Half the case of a model aircraft's nose retract; 20,000 a year. Millimetres: x from the seam, y along, z from the underside.

- Opposite half: 1.4 pegs, 1.8 long, at y/z 37.8/23.8, -31.7/8.7; pilots for 1.6x12 screws at 37.8/4.4, 3.1/13, -30.8/12.7, -30.8/4.7.
- Trunnion: 13 wide; 5.9 journal at 20.5/19.5, to x 9.8; stops at z 18.1 and y 26.5.
- Axis z 8.7: motor 15.5 wide, 12 high, y -27.4 to -8.8, terminals to -29.6; gear frame 15.8x9.6, to -0.8, with a gear out to x 9.1; bearing 7, flange 8.1x0.8 ending at 1.2, thrust 52 N; screw end 2, to 38.9.
- Nut: 6.4 long, 6.2 wide; its pin 3.8 high, flats 2.4 long, to x 8.75; runs 13.1 each way from y 20.5; presses down 122 N at the ends.
- Board: 15.2x0.8, underside z 2, y 5.9 to 35.8.
- Two 0.7 motor wires; lead of three 0.9 cores leaves the tail, pull-proof.
- Plate at z 26, 2 thick: 2x8 screws at x/y 9.4/10, 5.9/33.2.
- Airframe: x under 13.5.

Everything inside has to drop in sideways, so the seam is both the parting line and the assembly face. PA6-GF30 is moulded with 1 degree of draft and one slide, which forms the top face and the plate screws' pilots. The grooves and the lead's notch, up to 4.2 mm deep, are drawn without draft. The main seats have 0.3 mm lead-ins.

The bearing alone places the drive. Its flange sits in a 0.9 mm groove that takes thrust both ways. The motor has 0.35 and 0.55 mm free at its ends and rests on a saddle 1.5 mm wide.

The nut's pin bears on about 1.4 x 2.4 mm of rail: 122 N gives 36 MPa. Under the rail the wall is cored in the middle and left solid at both ends, where that load comes.

The wires run in a duct below the motor, with a 0.9 mm wall between them and the gears. At the tail a notch 2.35 mm deep takes the 2.7 mm lead, so closing the case squeezes it by 0.35 mm and holds it against a pull.

CAD program (CadQuery, mm):

```python
"""Left shell. It lies on the -x side, so the brief's x counts toward -x here."""

import math
import cadquery as cq

DRAFT = 1  # on most faces along a pull; the grooves and the lead's notch have none
PIN_DRAFT = 0.6  # on core pins
SEAT_PLAY = 0.12  # a moulded seat over what lies in it
LEAD_IN = 0.3  # at 45 degrees, on the mouths of the main seats
PIVOT_Y, PIVOT_Z = 20.5, 19.5
AXIS_Z = 8.7  # motor and lead screw
NUT_TRAVEL = 25  # 22 for the swing, then a run under a locking flat at each end
NUT_END = 13.1
NOTCH_BACK = 26.5
PLATE_SCREWS = [(9.4, 10), (5.9, 33.2)]  # x and y on the right side
PLATE_PILOT_D, PLATE_PILOT_DEPTH = 1.6, 7
CASE_H, HALF_W = 26, 10
CASE_BACK, CASE_FRONT, TAIL_END = 40, 5, -33.5
TAIL_R, TAIL_TOP, TAIL_BOTTOM = 9.5, 15.2, 0.7
SWELL_R, SWELL_FROM, SWELL_FULL, SWELL_BLEND = 10.3, -9, -7.5, 2
CHIN_Y, CHIN_LOW, CHIN_HIGH = -0.8, 3.7, 12.5  # where the box's sides run out into the swell
EDGE_R, TAIL_EDGE_R, THROAT_R = 0.6, 0.3, 2
SIDE_BOSS_R, SIDE_BOSS_FOOT = 2.6, 12.8
WINDOW_HALF = 5.2
LEAD_Z = 2.5
CORE_D = 0.9
LEAD_SQUEEZE = 0.35  # across the three cores, as the shells close
LEAD_X = (LEAD_SQUEEZE - 3 * CORE_D) / 2  # the notch lies wholly in the left shell
WALL, RIB = 1.4, 1.2
ROOM_HALF, WALL_X = 6.8, 8.4  # the ribs' faces and the side wall's
FLOOR_Z, TAIL_FLOOR_Z, TAIL_ROOF_Z = 1.3, 1.65, 13.75
BULKHEAD_FRONT, BULKHEAD_BACK = -0.55, 4.7
RECESS_FRONT, RECESS_STEP, RECESS_TOP, RECESS_HALF = 0.9, 6.4, 11.1, 5.4  # in the bulkhead, for the nut and, in the opposite half, a switch on the board
UP_STOP_Z, DOWN_STOP_Z, STRUT_SWEEP_Y = 18.1, 23, 27.3
SEAT_Y, SEAT_END = 37.2, 39.2  # plain seat of the lead screw
GROOVE_X, GROOVE_PLAY = 8.9, 0.15  # the floor of the cross pin's groove, and the room beyond and above the pin
GEAR_ROOM_R, NECK_ROOM_R, TERMINAL_HALF, TERMINAL_ROOM_Y = 9.4, 8.1, 5.4, -30
DUCT_W, DUCT_ROOF_Z, PARTITION_T = 4.5, 2.75, 0.9  # the wires' duct, shut off from the gears
CRADLE_FRONT_GAP, CRADLE_BACK_GAP, CRADLE_FLOOR_GAP, CRADLE_RELIEF, SADDLE_FROM, SADDLE_W = 0.35, 0.55, 0.25, 0.1, 2, 1.5
CASE_SCREWS = [(37.8, 4.4, 7.6), (3.1, 13, 7.6), (-30.8, AXIS_Z + 4, 6.2), (-30.8, AXIS_Z - 4, 6.2)]  # y, z, head's seat from the seam
CASE_BORE_D = 3
CASE_CLEAR_D = 1.85
CASE_BOSS_R = 1.7
PEGS, PEG_D, PEG_L = [(37.8, 23.8), (-31.7, AXIS_Z)], 1.4, 1.8
TRUNNION_HALF = 6.5
CROSS_PIN_D = 4.5
CROSS_PIN_FLATS = 3.8
RAIL_PLAY = 0.02  # between the cross pin and the rail, so the rail takes the landing before the lead screw bends
PIVOT_D = 6
MOTOR_D = 15.5
MOTOR_FLATS = 12
MOTOR_L = 18.6
MOTOR_Y = -8.8
MOTOR_BACK = MOTOR_Y - MOTOR_L
FRAME_T = 1
FRAME_L = 8
FRONT_PLATE_Y = MOTOR_Y + FRAME_L - FRAME_T
JOURNAL_D = 2
BEARING_D = 7
BEARING_W = 3
FLANGE_D = 8.1
FLANGE_T = 0.8
BEARING_Y = FRONT_PLATE_Y  # flush with the front plate, which it centres; its flange leads the thrust into the shells
BEARING_POCKET = BEARING_D + 0.02
SHOULDER_BORE = 5.8
FLANGE_PLAY = 0.1
COLLAR_Y = BEARING_Y + BEARING_W
BOARD_Z, BOARD_T, BOARD_HALF, BOARD_FRONT, BOARD_BACK, BOARD_PLAY = 2, 0.8, 7.6, 5.9, 35.8, 0.1
BOARD_TOP = BOARD_Z + BOARD_T


def outline(corners, radius=0, inset=0, plane="YZ", origin=(0, 0, 0)):
    """A closed outline of anticlockwise corners, its sides moved in by inset. The radius is one for all corners or a list."""
    radii = radius if isinstance(radius, list) else [radius] * len(corners)
    points = [cq.Vector(*corner) for corner in corners]
    view = cq.Workplane(plane, origin=origin)
    end = None
    for i, r in enumerate(radii):
        u = (points[i] - points[i - 1]).normalized()
        v = (points[(i + 1) % len(points)] - points[i]).normalized()
        turn = math.atan2(u.x * v.y - u.y * v.x, u.dot(v))
        corner = points[i] + (v - u) * (inset / math.sin(turn))
        if r:
            r -= inset if turn > 0 else -inset
        run = r * math.tan(abs(turn) / 2)
        start = corner - u * run
        if end is None:
            view = view.moveTo(start.x, start.y)
        elif (start - end).Length > 1e-6:
            view = view.lineTo(start.x, start.y)
        end = corner + v * run
        if r:
            middle = corner + (v - u).normalized() * (r / math.cos(turn / 2) - r)
            view = view.threePointArc((middle.x, middle.y), (end.x, end.y))
    return view.close()


def window(y0, y1, z0, z1):
    return [(y0, z0), (y1, z0), (y1, z1), (y0, z1)]


def drafted(corners, depth, angle=DRAFT, radius=0, x=0):
    """The outline of (y, z) corners at x drawn out along x (against it, for a negative depth), narrowing as it goes."""
    inset = abs(depth) * math.tan(math.radians(angle))
    near = outline(corners, radius, origin=(x, 0, 0)).val()
    far = outline(corners, radius, inset, origin=(x + depth, 0, 0)).val()
    return cq.Workplane(obj=cq.Solid.makeLoft([near, far], True))


def pin(d, depth, start, way, angle=PIN_DRAFT):
    """A round core pin, narrowing as it goes."""
    tip = d / 2 - depth * math.tan(math.radians(angle))
    return cq.Solid.makeCone(d / 2, tip, depth, cq.Vector(*start), cq.Vector(*way))


def mouth(y0, y1, z0, z1, x=0):
    """The lead-in of a seat that opens at x, and the way to it from the seam."""
    wide = window(y0 - LEAD_IN, y1 + LEAD_IN, z0 - LEAD_IN, z1 + LEAD_IN)
    return drafted(wide, LEAD_IN + 0.02, 45, x=x).union(drafted(wide, -x - 0.1, -DRAFT, x=x))


def round_seat(d, y0, y1):
    """A seat about the lead screw's axis, with its lead-in at the seam."""
    half, depth = d / 2 + LEAD_IN, d / 2 * 0.7
    plane = cq.Workplane("XZ", origin=(0, y0, AXIS_Z))
    lead_in = (
        plane.polyline([(0, -half), (depth, depth - half), (depth, half - depth), (0, half)])
        .close()
        .extrude(y0 - y1)
    )
    return cq.Workplane("XZ", origin=(0, y0, AXIS_Z)).circle(d / 2).extrude(y0 - y1).union(lead_in)


def bay(corners, radius, depth=None):
    """A room in the tail: the outline seen from the side, closed by a round wall about the motor's axis."""
    wall = cq.Workplane("XZ", origin=(0, 0, AXIS_Z)).circle(radius).extrude(-1.5 * TAIL_END, both=True)
    return drafted(corners, depth or radius + 1).intersect(wall)


def shell_skin():
    """The solid outside of the case's +x half."""
    flank = [(0, TAIL_END - 1), (TAIL_R, TAIL_END - 1), (TAIL_R, SWELL_FROM), (SWELL_R, SWELL_FULL),
             (SWELL_R, CHIN_Y), (TAIL_R, CASE_FRONT), (0, CASE_FRONT)]
    side = outline(window(TAIL_END, CASE_FRONT + 1, TAIL_BOTTOM, TAIL_TOP)).extrude(HALF_W + 1, taper=DRAFT)
    tail = (
        outline(flank, [0, 0, SWELL_BLEND, SWELL_BLEND, 0, 0, 0], plane="XY", origin=(0, 0, AXIS_Z))
        .revolve(360, (0, 0, 0), (0, 1, 0))
        .intersect(side)
    )
    # The round edge of the tail's end, not the straight ones above and below
    tail = (
        tail.edges()
        .filter(lambda e: e.Center().y < TAIL_END + 1 and e.Center().x > TAIL_R / 2)
        .fillet(TAIL_EDGE_R)
    )
    boss = (
        cq.Workplane("XY", origin=(*PLATE_SCREWS[0], SIDE_BOSS_FOOT))
        .circle(SIDE_BOSS_R)
        .extrude(CASE_H - SIDE_BOSS_FOOT + 1)
        .faces("<Z")
        .edges()
        .fillet(EDGE_R)
    )
    box = [(CASE_FRONT - 0.5, 0), (CASE_BACK, 0), (CASE_BACK, CASE_H + 2), (CASE_FRONT, CASE_H + 2), (CASE_FRONT, TAIL_TOP),
           (CHIN_Y + 2.5, TAIL_TOP), (CHIN_Y, CHIN_HIGH), (CHIN_Y, CHIN_LOW)]
    above = cq.Workplane("XY", origin=(0, 0, CASE_H)).rect(200, 200).extrude(10)
    return (
        drafted(box, HALF_W, radius=[0, 1, 0, 0, THROAT_R, 0, 0, 0])
        .faces(">X")
        .edges()
        .filter(lambda e: e.Center().z < 1 or e.Center().y > CASE_BACK - 1)
        .fillet(EDGE_R)
        .union(tail)
        .union(boss)
        .cut(above)
    )


def wall_pockets():
    """What is cored out of the side wall, between its ribs and round the pivot's boss."""
    rail, boss_r = CROSS_PIN_FLATS / 2 + GROOVE_PLAY + RIB, PIVOT_D / 2 + WALL
    front, back = CASE_FRONT + WALL, STRUT_SWEEP_Y - 0.3
    inner_back, screw_back = CASE_BACK - WALL - 0.3, PLATE_SCREWS[0][1] + SIDE_BOSS_R
    low, shelf, top = AXIS_Z + rail, CASE_H - PLATE_PILOT_DEPTH - RIB, CASE_H - WALL
    r = 0.4
    # The boss's round wall and the rounding beside the rib under it share a tangent, sloping at this angle
    slope = math.asin((RIB / 2 + r) / (boss_r + r))
    rib_z = PIVOT_Z - (boss_r - RIB / 2 * math.sin(slope)) / math.cos(slope)
    boss_z = PIVOT_Z - boss_r * (1 - math.sin(slope)) / math.cos(slope)
    front_pocket = [(front, low), (PIVOT_Y - RIB / 2, low), (PIVOT_Y - RIB / 2, rib_z), (PIVOT_Y - boss_r, boss_z),
                    (PIVOT_Y - boss_r, top), (screw_back, top), (screw_back, shelf), (front, shelf)]
    back_pocket = [(PIVOT_Y + RIB / 2, low), (inner_back, low), (inner_back, UP_STOP_Z - 0.3), (back, UP_STOP_Z - 0.3),
                   (back, DOWN_STOP_Z - 1), (NOTCH_BACK - 0.3, DOWN_STOP_Z - 0.2), (NOTCH_BACK - 0.3, top),
                   (PIVOT_Y + boss_r, top), (PIVOT_Y + boss_r, boss_z), (PIVOT_Y + RIB / 2, rib_z)]
    # Under the rail, but for each end, where the locked pin loads it
    half = NUT_TRAVEL / 2 - CROSS_PIN_FLATS
    low_pocket = window(PIVOT_Y - half, PIVOT_Y + half, BOARD_TOP + RIB, AXIS_Z - rail)
    x, depth = ROOM_HALF - 0.1, WALL_X - ROOM_HALF + 0.1
    return [
        drafted(front_pocket, depth, radius=[r] * 3 + [boss_r] + [r] * 4, x=x),
        drafted(back_pocket, depth, radius=[r] * 8 + [boss_r, r], x=x),
        drafted(low_pocket, depth, radius=r, x=x),
    ]


def shell_half():
    """What both shells share, on the +x side."""
    inner_back = CASE_BACK - WALL
    screw_y, screw_z, _ = CASE_SCREWS[0]
    boss_front = CASE_SCREWS[2][0] + CASE_BOSS_R
    boss_x, boss_y = PLATE_SCREWS[1]
    loft_front, loft_floor, loft_roof = STRUT_SWEEP_Y + RIB, UP_STOP_Z + RIB, CASE_H - WALL
    peg_y, peg_z = PEGS[0]
    reach = NUT_END + CROSS_PIN_D / 2
    groove = (PIVOT_Y - reach, PIVOT_Y + reach, AXIS_Z - CROSS_PIN_FLATS / 2 - RAIL_PLAY, AXIS_Z + CROSS_PIN_FLATS / 2 + GROOVE_PLAY)
    board = (BOARD_FRONT - BOARD_PLAY, BOARD_BACK + BOARD_PLAY, BOARD_Z, BOARD_TOP + BOARD_PLAY)
    flange, shoulder_back = (COLLAR_Y - FLANGE_T - FLANGE_PLAY / 2, COLLAR_Y + FLANGE_PLAY / 2), COLLAR_Y + RIB
    cradle_back, cradle_front, cradle_floor = MOTOR_BACK - CRADLE_BACK_GAP, MOTOR_Y + CRADLE_FRONT_GAP, AXIS_Z - MOTOR_FLATS / 2 - CRADLE_FLOOR_GAP
    gear_floor = DUCT_ROOF_Z + PARTITION_T

    shell = shell_skin()
    # Trunnion's room, with the two walls that stop its swing
    room = [(BULKHEAD_BACK, FLOOR_Z), (screw_y - CASE_BOSS_R, FLOOR_Z), (screw_y - CASE_BOSS_R, screw_z + 1.4), (SEAT_Y, screw_z + 2.5),
            (SEAT_Y, AXIS_Z + 2.2), (inner_back, AXIS_Z + 2.2), (inner_back, UP_STOP_Z), (STRUT_SWEEP_Y, UP_STOP_Z),
            (STRUT_SWEEP_Y, DOWN_STOP_Z - 0.8), (NOTCH_BACK, DOWN_STOP_Z), (NOTCH_BACK, CASE_H + 2), (0, CASE_H + 2),
            (0, TAIL_TOP + 0.15), (BULKHEAD_BACK, TAIL_TOP + 0.15)]
    shell = shell.cut(drafted(room, ROOM_HALF, radius=0.5))
    for pocket in wall_pockets():
        shell = shell.cut(pocket)
    # Coring round the rear plate screw's boss
    loft = [(loft_front, loft_floor), (inner_back, loft_floor), (inner_back, peg_z - 1.6), (peg_y - 1.6, peg_z - 1.6),
            (peg_y - 1.6, loft_roof), (loft_front, loft_roof)]
    shell = (
        shell.cut(drafted(loft, boss_x - 2, radius=0.5))
        .cut(drafted(window(loft_front + 0.1, boss_y - 2, loft_floor + 0.1, loft_roof - 0.1), WALL_X, radius=0.5))
        .cut(drafted(window(boss_y + 2, inner_back - 0.1, loft_floor + 0.1, peg_z - 1.7), WALL_X, radius=0.5))
    )
    # Groove for the nut's cross pin, groove for the board, seat for the pivot
    shell = (
        shell.cut(outline(window(*groove), 0.4, origin=(ROOM_HALF - 1, 0, 0)).extrude(GROOVE_X - ROOM_HALF + 1))
        .cut(outline(window(*board)).extrude(BOARD_HALF + BOARD_PLAY))
        .cut(mouth(*groove, ROOM_HALF))
        .cut(mouth(*board, ROOM_HALF))
        .cut(pin(PIVOT_D, HALF_W + 1 - TRUNNION_HALF, (TRUNNION_HALF, PIVOT_Y, PIVOT_Z), (1, 0, 0)))
        .cut(pin(PIVOT_D + 2 * LEAD_IN + 1, 1, (ROOM_HALF - 0.5, PIVOT_Y, PIVOT_Z), (1, 0, 0), 45))
    )
    # Recess in the bulkhead, and the coring beside it
    recess = [(RECESS_FRONT, TAIL_FLOOR_Z), (BULKHEAD_BACK + 1, TAIL_FLOOR_Z), (BULKHEAD_BACK + 1, RECESS_TOP), (shoulder_back, RECESS_TOP),
              (shoulder_back, RECESS_STEP), (RECESS_FRONT, RECESS_STEP)]
    shell = (
        shell.cut(drafted(recess, RECESS_HALF, radius=0.3))
        .cut(drafted(window(shoulder_back + 0.1, groove[0] - RIB, BOARD_TOP + 2, RECESS_TOP - 0.7), WALL_X, radius=0.4))
    )
    # Bearing pocket, the groove for its flange and the shoulder behind it; the screw's far seat
    shell = (
        shell.cut(round_seat(BEARING_POCKET, BULKHEAD_FRONT - 1, COLLAR_Y))
        .cut(round_seat(FLANGE_D + 0.3, *flange))
        .cut(mouth(*flange, AXIS_Z - FLANGE_D / 2, AXIS_Z + FLANGE_D / 2))
        .cut(round_seat(SHOULDER_BORE, COLLAR_Y - 0.1, shoulder_back + 1))
        .cut(round_seat(JOURNAL_D + SEAT_PLAY, SEAT_Y - 1, SEAT_END))
    )
    # Gear room, whose floor and roof keep the gear frame from turning
    shell = (
        shell.cut(bay(window(SWELL_FULL + 0.5, BULKHEAD_FRONT, gear_floor, TAIL_ROOF_Z), GEAR_ROOM_R))
        .cut(bay(window(MOTOR_Y - 0.1, SWELL_FULL + 1, gear_floor, TAIL_ROOF_Z), NECK_ROOM_R))
    )
    # Motor cradle with its saddle, window, terminal room
    shell = shell.cut(bay(window(cradle_back, cradle_front, cradle_floor, TAIL_TOP + 2), (MOTOR_D + SEAT_PLAY) / 2))
    for y0, y1 in ((cradle_back, MOTOR_BACK + SADDLE_FROM), (MOTOR_BACK + SADDLE_FROM + SADDLE_W, cradle_front)):
        shell = shell.cut(bay(window(y0, y1, cradle_floor, TAIL_TOP + 2), (MOTOR_D + SEAT_PLAY) / 2 + CRADLE_RELIEF))
    terminals = [(MOTOR_BACK + 1, TAIL_FLOOR_Z + 1), (MOTOR_BACK + 1, TAIL_ROOF_Z), (boss_front, TAIL_ROOF_Z), (boss_front, AXIS_Z + 3.1),
                 (TERMINAL_ROOM_Y, AXIS_Z + 2.2), (TERMINAL_ROOM_Y, AXIS_Z - 2.2), (boss_front, AXIS_Z - 3.1), (boss_front, TAIL_FLOOR_Z + 1)]
    shell = (
        shell.cut(drafted(window(cradle_back, cradle_front, TAIL_ROOF_Z - 1, TAIL_TOP + 2), WINDOW_HALF))
        .cut(bay(terminals, NECK_ROOM_R - 0.4, TERMINAL_HALF))
        .cut(bay(window(TERMINAL_ROOM_Y + 0.1, MOTOR_BACK + 1, AXIS_Z - 1.8, AXIS_Z + 1.8), MOTOR_D / 2 - 0.1))
    )
    # Duct for the wires, under motor, gear room and bearing. They lie in the left shell; the right one is as open, so none is pinched.
    duct = [(TAIL_END + WALL, TAIL_FLOOR_Z), (RECESS_FRONT + 1, TAIL_FLOOR_Z), (RECESS_FRONT + 1, DUCT_ROOF_Z), (MOTOR_BACK + 2, DUCT_ROOF_Z),
            (MOTOR_BACK + 2, LEAD_Z + CORE_D / 2 + 0.1), (TAIL_END + WALL, LEAD_Z + CORE_D / 2 + 0.1)]
    return (
        shell.cut(drafted(duct, DUCT_W))
        .cut(mouth(MOTOR_Y, RECESS_FRONT + 1, TAIL_FLOOR_Z + 0.5, DUCT_ROOF_Z))
    )


def plate_pilots(side):
    """Pilot holes of the plate screws, which the slide forms."""
    return [pin(PLATE_PILOT_D + 0.1, PLATE_PILOT_DEPTH, (side * x, y, CASE_H), (0, 0, -1)) for x, y in PLATE_SCREWS]


def head_recesses():
    """Recesses for the case screws' heads in the left shell."""
    return [pin(CASE_BORE_D + 0.1, HALF_W + 0.5 - seat, (-HALF_W - 0.5, y, z), (1, 0, 0)) for y, z, seat in CASE_SCREWS]


def lead_notch():
    """The notch in the left shell's tail: the right shell squeezes the lead in it, so a pull doesn't reach the pads."""
    origin = (0, TAIL_END - 1, LEAD_Z)
    lead_in = (
        cq.Workplane("XZ", origin=origin)
        .polygon(4, math.sqrt(2) * (CORE_D + LEAD_IN - 0.1))
        .extrude(-WALL - 2)
    )
    return (
        cq.Workplane("XZ", origin=origin)
        .rect(-4 * LEAD_X, CORE_D + 0.05)
        .extrude(-WALL - 2)
        .edges("|Y")
        .fillet(0.3)
        .union(lead_in)
    )


shell = shell_half().mirror("YZ").cut(lead_notch())
for hole in plate_pilots(-1) + head_recesses():
    shell = shell.cut(hole)
for y, z, seat in CASE_SCREWS:
    shell = shell.cut(pin(CASE_CLEAR_D + 0.05, seat + 0.5, (0, y, z), (-1, 0, 0)))
for y, z in PEGS:
    shell = shell.cut(pin(PEG_D + SEAT_PLAY, PEG_L + 0.4, (0, y, z), (-1, 0, 0), 2))

result = shell
```
